On the front of a drop tester's painted steel crossbeam, two steel holders are slid sideways by hand and clamped to set the machine's opening. This part is the face that one holder slides on and is clamped against. The beam is 20 mm thick, with a slot 233 mm long and 20 mm wide; take the slot's centre as datum. The holder is 50 mm wide, travels 92.5 mm each way, and has a tongue that must bear on the slot's steel flanks only. An M16 bolt through the slot squeezes the stack. The holder also has a heel that bears on the beam itself from 33 mm below the datum. Cartons fall close by, and screw heads 6.6 mm high already stand on the beam. Quantity: 120 a year.

The holder would scrape the beam's paint, so it gets a separate hard face: 6061-T6 aluminium, anodised, 267 x 50 x 6 mm. At 6 mm it stands lower than the 6.6 mm screw heads, so it gives a falling carton no new ledge. Its lower edge is 25 mm below the slot's centre, 8 mm clear of the holder's heel.

The plate's own slot is 234 x 21 mm, half a millimetre larger all round than the beam's. The tongue therefore loads the steel and never the aluminium.

Four countersunk M4 screws hold it, 125.5 mm either side of the middle. The holder's edge reaches 117.5 mm, so it never covers them, and their heads lie flush. The clamp bolt does the real holding. The plate is milled from flat bar, slot and holes in one set-up.

The part in OpenSCAD (millimetres):

```openscad
// Slot plate.

$fn = 96;
eps = 0.01;

GAP = [-77, 108];
SLOT_W = 20;
SLOT_SINK = 9;
TONGUE_L = 48;
SLOT_L = GAP[1] - GAP[0] + TONGUE_L;
SLOT_PLATE = [SLOT_L + 34, 50, 6];  // lower than the heads of the beam screws, so a falling package meets no ledge
SLOT_BOLTS = [for (s = [-1, 1], k = [-1, 1]) [s * (SLOT_PLATE[0] / 2 - 8), k * 17]];
CLEAR = [[4, 4.5], [5, 5.5], [6, 6.6], [8, 9], [10, 11], [12, 13.5], [16, 17.5]];

// Slot along x, l over its round ends
module slot(l, w) {
    hull()
        for (s = [-1, 1])
            translate([s * (l - w) / 2, 0])
                circle(d = w);
}

// Through hole with a 90 degree countersink at the top of a plate of thickness t
module csk_hole(d, sink, t) {
    translate([0, 0, -eps])
        cylinder(d = d, h = t + 2 * eps);
    translate([0, 0, t - (sink - d) / 2])
        cylinder(d1 = d, d2 = sink + 2 * eps, h = (sink - d) / 2 + eps);
}

difference() {
    linear_extrude(SLOT_PLATE[2])
        difference() {
            square([SLOT_PLATE[0], SLOT_PLATE[1]], center = true);
            slot(SLOT_L + 1, SLOT_W + 1);
        }
    for (p = SLOT_BOLTS)
        translate(p)
            csk_hole(lookup(4, CLEAR), SLOT_SINK, SLOT_PLATE[2]);
}
```
